Two payload bars under a quadcopter are tubes, 8 mm outside and 6 mm inside, with sawn ends that can scratch hands and bags. Each end needs a cover that a user can pull off when the bar has to come out, and put back without tools; the end stands 25 mm out from a landing gear plate with an 8.3 mm hole, and if the bar ever creeps inward the cover must not follow it through. It sees vibration, knocks and sunlight but no steady load, and the craft take 800 a year.

A push-on rubber cap needs no fastener and comes off by hand. EPDM stands sunlight, and pressing it in a simple two-part mould suits a plain round cup.

The grip comes from the bore. It is 7.7 mm at the mouth and 7.5 mm at the bottom, so it stretches by 0.3 to 0.5 mm over the 8 mm tube and holds tightest at the far end. The same taper lets the core draw out.

The cap covers 10 mm of the tube, which leaves about 15 mm of bare bar before the gear plate. At 10.4 mm outside it is 2.1 mm wider than the plate's hole, so a creeping bar stops there. The wall is about 1.35 mm, thin enough to stretch on by hand. The closed end is 2 mm thick, because it lies over the sawn edge, and its outer corner is rounded.

The part in build123d (millimetres):

```python
"""Rail cap."""

import math
from build123d import *

TUBE_D = 8
RAIL_CAP_D, RAIL_CAP_L, RAIL_CAP_END, RUBBER_GRIP = 10.4, 12, 2, 0.4


def outline(corners, plane=Plane.XY):
    """A closed sketch through corners (x, y, radius)."""
    bends = []
    for before, (x, y, r), after in zip(corners[-1:] + corners[:-1], corners, corners[1:] + corners[:1]):
        at = Vector(x, y)
        back, ahead = (Vector(*before[:2]) - at).normalized(), (Vector(*after[:2]) - at).normalized()
        half = math.radians(back.get_angle(ahead)) / 2
        crown = at + (back + ahead).normalized() * (r / math.sin(half) - r) if r else None
        bends.append((at + back * (r / math.tan(half)), crown, at + ahead * (r / math.tan(half))))
    with BuildSketch(plane) as sketch:
        with BuildLine():
            for (start, crown, end), (following, _, _) in zip(bends, bends[1:] + bends[:1]):
                if crown:
                    ThreePointArc(start, crown, end)
                if (following - end).length > 1e-6:
                    Line(end, following)
        make_face()
    return sketch.sketch


def section(corners):
    """The half section (radius, z, corner radius) of a round piece about z."""
    return outline([(*c, 0)[:3] for c in corners], Plane.XZ)


bore, deep = (TUBE_D - RUBBER_GRIP) / 2, RAIL_CAP_L - RAIL_CAP_END
with BuildPart() as cap:
    revolve(section([(0, deep), (bore - 0.05, deep), (bore + 0.05, 0), (RAIL_CAP_D / 2, 0), (RAIL_CAP_D / 2 - 0.12, RAIL_CAP_L, 1.2), (0, RAIL_CAP_L)]), Axis.Z)

result = cap.part
```
